Close the top of a 69 x 43 x 400 mm battery cartridge. Positions are from centreline, front and underside. The lower half ends at z 27.5, with 0.9 x 2.5 mm tongues inside its walls and 2.9 mm screws rising at x ±26, y 44, 204, 374 from sockets at z 26.5, 6.2 mm wide in front and 6.8 mm behind. Handle halves meet at z 21.5, with a 2.2 mm screw at (-2.3, -28.5) from a 4.4 mm socket, 1.1 mm deep; the handle takes 100 N. A 3 x 20 mm latch plate (y 4, mid-height) slides from x 2 to -2.5, its 16 mm high, 8.5 mm deep catch exiting right. A shield has 2.3 mm holes at (±18.5, 3.5) and fingers through the roof at x ±9, ±27, y 12.7 to 26.5. Foam on the cells, 4 mm thick from z 30.5, must be pressed along x ±10. A light pipe's toe at (-27.4, 30), top z 10.8, must stay down. The bay's key fills 4.4 x 4.1 mm of the top left corner behind y 195. A 43 mm card edge leaves at z 7 to 8.6, on the lower half's sill; 1.5 l/s of air enters at the rear. V-0; 30,000 yearly.

PC-ABS V0, injection moulded and pulled vertically, suits a trough with posts, ribs and half a handle. Only the rear vents face sideways without running out to an edge, so one slide forms them: twenty openings of 4.6 x 12 mm, 1,100 mm² in all.

- The screws bite into 6.2 mm posts from below, so none shows on top. Each 13 mm case screw holds over about 10 mm.
- A rebate takes the lower half's tongues with 0.2 mm of play, which closes the seam without a tight fit.
- The rear wall hangs down to the sill and is notched for the card edge.
- The key's rebate is 4.8 x 4.5 mm. The wall steps inwards behind it, so it doesn't thin.
- Two ribs press the foam to a 2.6 mm gap above the cells.
- A slim post ends 0.3 mm above the light pipe's toe: close enough to keep it in place without loading it.
- A 0.4 mm recess in the roof keeps the labels clear of the bay.

CAD program (CadQuery, mm):

```python
"""Upper shell. Built lying on its back as a mirror image, then mirrored about mid-height, so left and right stay."""

import math
import cadquery as cq

width, height, length = 69, 43, 400
wall, floor, edge_r, top_edge_r, draft_angle = 2, 2.5, 1, 0.5, 0.5
mid, seam, lap = height / 2, 27.5, 2.5
lead_in, lead_l = 1.2, 4  # taper round the rear end, which finds the bay's mouth
lap_play, lap_l, entry = 0.2, length - lead_l - 2, 0.4  # entry: chamfer on what meets blind as the case is closed
slope = math.tan(math.radians(draft_angle))
play = 0.1
recess_w, recess_y, recess_deep = 52, 29, 0.4
key_w, key_h, key_y = 4.8, 4.5, 191  # rebate that passes the bay's key
window_w, window_y, window_l = 7.4, 12.5, 15
boss_x = 26
boss_ys = (44, 204, 374)
post_d = 6.2
post_in = 1
case_pilot = 2.3
post_float = 0.6  # only the front posts locate the upper shell
small_pilot = 1.75
rib = 1.4
grille_pitch, grille_w, grille_h, grille_cols, grille_z = 6, 4.6, 12, 10, 23.5
handle_x, handle_w, handle_y, handle_deep, gusset = -2.3, 8, -33, 8.5, 3.5
arm, arm_knee, arm_groove, knee_r, root_r = 5.5, 7.5, 3, 3, 0.8  # the arms deepen towards the post, and are cored
nose_h, nose_deep = 3.3, 1.6
lug_x, lug_h, lug_deep, lip_w, lip_deep = -14.7, 19.5, 7.5, 3.5, 1.3
handle_screw = (handle_x, handle_y + 4.5)
spigot_d = 4.2
vent_x = -27.4
finger_xs = [18 * (k - 1.5) for k in range(4)]
tip_y = 26.5
peg_x = 18.5
peg_y = 3.5
peg_d = 2
catch_y = 4
catch_h = 16
travel = 4.5
slider_x = 2
slider_t = 3
slider_h = 20
slider_deep = 8.5
stop_x = slider_x - travel
stop_w = 3
guide_xs, guide_y, guide_w, guide_l, guide_h = (4, 22.5), 2, 3, 7.5, 14
pipe_w = 4.4
toe_h = 2.2
board_y = tip_y + 1
board_z = 7
board_t = 1.57
board_top = board_z + board_t
edge_w = 43
pipe_peg_y = board_y + 2.5
case_screws = [(x, y) for y in boss_ys for x in (-boss_x, boss_x)]
cell_d = 18.4
cell_l = 65
cell_x = 10
pair_ys = [30 + 70 * k for k in range(4)]
pad_size, pad_squeeze = (30, 30, 4), 1.2
pad_z = mid + cell_d / 2 - 0.2
UP = (True, True, False)


def drafted(plan, start, end):
    """A plan drawn out from start to end, true to size at start and narrowing from there."""
    solid = plan.extrude(abs(end - start), taper=draft_angle)
    if end < start:
        solid = solid.mirror("XY")
    return solid.translate((0, 0, start))


def block(x, y, size_x, size_y, start, end):
    return drafted(cq.Workplane("XY").center(x, y).rect(size_x, size_y), start, end)


def cone(x, y, d, start, end):
    h = abs(end - start)
    way = cq.Vector(0, 0, math.copysign(1, end - start))
    return cq.Workplane(obj=cq.Solid.makeCone(d / 2, d / 2 - h * slope, h, cq.Vector(x, y, start), way))


def post(x, y, d, start, end):
    """A round post with a chamfered end."""
    return cone(x, y, d, start, end).edges(">Z").chamfer(entry)


def across(points):
    """A prism right across the module, drawn in y and z."""
    return cq.Workplane("YZ", origin=(-width, 0, 0)).polyline(points).close().extrude(2 * width)


def outside(rim):
    plan = cq.Workplane("XY").polyline([
        (width / 2, 0),
        (width / 2, length - lead_l),
        (width / 2 - lead_in, length),
        (-width / 2 + lead_in, length),
        (-width / 2, length - lead_l),
        (-width / 2, 0),
    ]).close()
    return drafted(plan, rim, 0)


def gusset_plan():
    """Gussets at 45 degrees on both sides of an arm's root."""
    plan = cq.Workplane("XY")
    for s in (-1, 1):
        side = handle_x + s * handle_w / 2
        plan = plan.polyline([
            (side - s * wall, 0.3),
            (side - s * wall, -gusset - wall),
            (side + s * (gusset + 0.3), 0.3),
        ]).close()
    return plan


def handle_half():
    """Arm, post and finger lug, from the shell's outer face up to mid-height."""
    left, lug_z, rear = handle_x - handle_w / 2, mid - lug_h / 2, handle_y + handle_deep
    back = handle_y + lug_deep
    lug_plan = (
        cq.Workplane("XY")
        .moveTo(lug_x, back)
        .lineTo(lug_x, handle_y + 0.8)
        .tangentArcPoint((lug_x + 0.8, handle_y), relative=False)
        .lineTo(left + 1, handle_y)
        .lineTo(left + 1, back)
        .close()
    )
    lip_plan = (
        cq.Workplane("XY")
        .moveTo(lug_x, back - lug_deep / 2)
        .lineTo(lug_x + lip_w + lip_deep + lug_deep / 2, back - lug_deep / 2)
        .lineTo(lug_x + lip_w, back + lip_deep)
        .lineTo(lug_x + 0.8, back + lip_deep)
        .tangentArcPoint((lug_x, back + lip_deep - 0.8), relative=False)
        .close()
    )
    front = cq.Workplane("XZ").polyline([
        (lug_x - 1, mid),
        (lug_x - 1, lug_z),
        (left - gusset, lug_z),
        (left + 1, lug_z - gusset - 1),
        (left + 1, mid),
    ]).close().extrude(width / 2)
    lug = drafted(lug_plan, mid, 0).union(drafted(lip_plan, mid, 0)).intersect(front)

    nose_y = handle_y + mid * slope
    handle = block(handle_x, handle_y / 2 + 1, handle_w, 2 - handle_y, mid, 0)
    handle = handle.cut(across([
        (nose_y + nose_deep, 0),
        (nose_y - nose_h * slope, nose_h),
        (nose_y - 1, nose_h),
        (nose_y - 1, 0),
    ]))
    handle = handle.edges("<Z").edges("<Y").fillet(2)
    handle = handle.edges().filter(
        lambda e: abs(e.Center().x - handle_x) > 1 and e.Center().z < mid - 1 and e.Center().y < 1
    ).fillet(edge_r)

    # room for the finger; the arm's end keeps the shield in
    knee_y = rear + (mid - arm_knee) * slope
    opening = (
        across([(rear, mid), (knee_y, arm_knee), (0.3, arm), (0.3, floor), (3, floor), (3, mid)])
        .edges(cq.selectors.NearestToPointSelector((0, knee_y, arm_knee))).fillet(knee_r)
        .edges(cq.selectors.NearestToPointSelector((0, 0.3, floor))).fillet(root_r)
    )
    # the seam between the halves
    groove = (
        cq.Workplane("XY").box(width, 0.3, 0.3)
        .rotate((0, 0, 0), (1, 0, 0), 45)
        .translate((0, handle_y, mid))
    )
    return (
        handle.cut(opening)
        .cut(block(handle_x, (rear - gusset) / 2, arm_groove, -rear - gusset - 2 * wall, mid, floor))
        .union(lug)
        .cut(block((lug_x + left) / 2 + 0.8, handle_y + lug_deep / 2, left - lug_x - 2.4, lug_deep - 2 * wall, mid, lug_z + wall))  # cored
        .cut(groove)
    )


def shell_half(rim, corner_r):
    """What both shells share, lying on its outer face: a trough open at the face, finger windows, latch guides, half the handle."""
    shell = outside(rim).edges("<Z").filter(lambda e: abs(e.Center().x) > 1).fillet(corner_r)
    shell = shell.cut(across([(length - lead_l, 0), (length, 0), (length, lead_in)]))
    shell = shell.cut(block(0, length / 2, width - 2 * wall, length + 10, rim, floor))
    shell = shell.cut(
        cq.Workplane("XY")
        .pushPoints([(x, window_y + window_l / 2) for x in finger_xs])
        .box(window_w, window_l, floor, centered=UP)
    )
    for x in (-peg_x, peg_x):  # pegs for the shield
        peg = cq.Solid.makeCone(peg_d / 2, peg_d / 3, 1.8, cq.Vector(x, peg_y, floor), cq.Vector(0, 0, 1))
        shell = shell.union(cq.Workplane(obj=peg))
    for x in guide_xs:  # forks in which the slider's edge runs
        shell = shell.union(block(x, guide_y + guide_l / 2, guide_w, guide_l, floor, guide_h))
    shell = shell.union(block((stop_x - stop_w + guide_xs[0]) / 2, catch_y + slider_t / 2, guide_xs[0] - stop_x + stop_w, wall, floor, guide_h))  # end stop, tied to the first fork

    slot_y, slot_z, half = catch_y + slider_t / 2, mid - slider_h / 2 - 3 * play, slider_t / 2 + 2 * play
    slot = cq.Workplane("YZ", origin=(stop_x, 0, 0)).polyline([
        (slot_y - half, slot_z),
        (slot_y + half, slot_z),
        (slot_y + half, guide_h - 2 * entry),
        (slot_y + half + 3 * entry, guide_h + entry),
        (slot_y - half - 3 * entry, guide_h + entry),
        (slot_y - half, guide_h - 2 * entry),
    ]).close().extrude(guide_xs[1] + guide_w - stop_x)
    return shell.cut(slot).union(handle_half()).union(gusset_plan().extrude(floor))


def catch_window(top):
    return block(width / 2, catch_y + slider_deep / 2, 4 * wall, slider_deep + 0.7, top, mid - catch_h / 2 - 4 * play)


def key_rebate():
    return block(-width / 2, key_y + length / 2, 2 * key_w + 0.1, length, 0, key_h)


def grille():
    """Vents at the connector end, as the upper shell lies on its back."""
    return (
        cq.Workplane("XZ", origin=(0, length + 1, height - grille_z))
        .rarray(grille_pitch, grille_h + rib, grille_cols, 2)
        .rect(grille_w, grille_h)
        .extrude(2 * wall)
    )


rim, reach = height - seam, height - board_z - play
shell = shell_half(rim, top_edge_r)
for s in (-1, 1):  # rebate of the lap seam
    shell = shell.cut(
        cq.Workplane("XY")
        .box(wall + lap_play, lap_l + 2 * post_float, lap + play, centered=UP)
        .translate((s * (width / 2 - wall), lap_l / 2, rim - lap - play))
    )
shell = shell.cut(catch_window(rim))

# rear wall, which hangs down to the sill
rear_wall = (
    block(0, length - wall / 2 - 0.4, width - 2 * wall - 3 * play, wall + 0.4, floor - 1, reach)
    .union(block(0, length - wall / 2 - 0.4, width - 2 * wall + 0.6, wall + 0.4, floor - 1, rim))
    .cut(
        cq.Workplane("XY")
        .box(edge_w + 0.6, 4 * wall, 2 * board_t, centered=UP)
        .translate((0, length, height - board_top - 2 * play))
    )
    .cut(grille())
)
shell = shell.union(rear_wall)

key_cover = block(-width / 2, key_y - wall + length / 2, 2 * (key_w + wall), length, floor - 1, key_h + wall)
shell = shell.union(key_cover.intersect(outside(rim)))

for x in (-cell_x, cell_x):  # ribs that press the foam pads
    shell = shell.union(block(x, (pair_ys[0] + pair_ys[-1] + cell_l) / 2, rib, pair_ys[-1] + cell_l - pair_ys[0] - 10, floor, height - pad_z - pad_size[2] + pad_squeeze))
shell = shell.union(block(vent_x, pipe_peg_y, pipe_w, 1.8, floor, height - board_top - toe_h - 3 * play))  # keeps the light pipe's toe down

for x, y in case_screws:
    shell = (
        shell.union(post(x, y, post_d, floor, rim + post_in))
        .union(block(math.copysign(width / 2 - 1.8 * wall, x), y, 2.2 * wall, rib, floor, rim - lap - 1))
        .cut(cone(x, y, case_pilot + 0.1, rim + post_in, floor + 1))
    )
shell = shell.union(post(*handle_screw, spigot_d, mid, mid + post_in))
shell = shell.cut(cone(*handle_screw, small_pilot + 0.1, mid + post_in, floor + 1))  # also cores the post
shell = shell.cut(key_rebate())
shell = shell.cut(
    cq.Workplane("XY")
    .box(recess_w, length, recess_deep, centered=UP)
    .translate((0, recess_y + length / 2, 0))
)

result = shell.mirror("XY", (0, 0, mid))
```
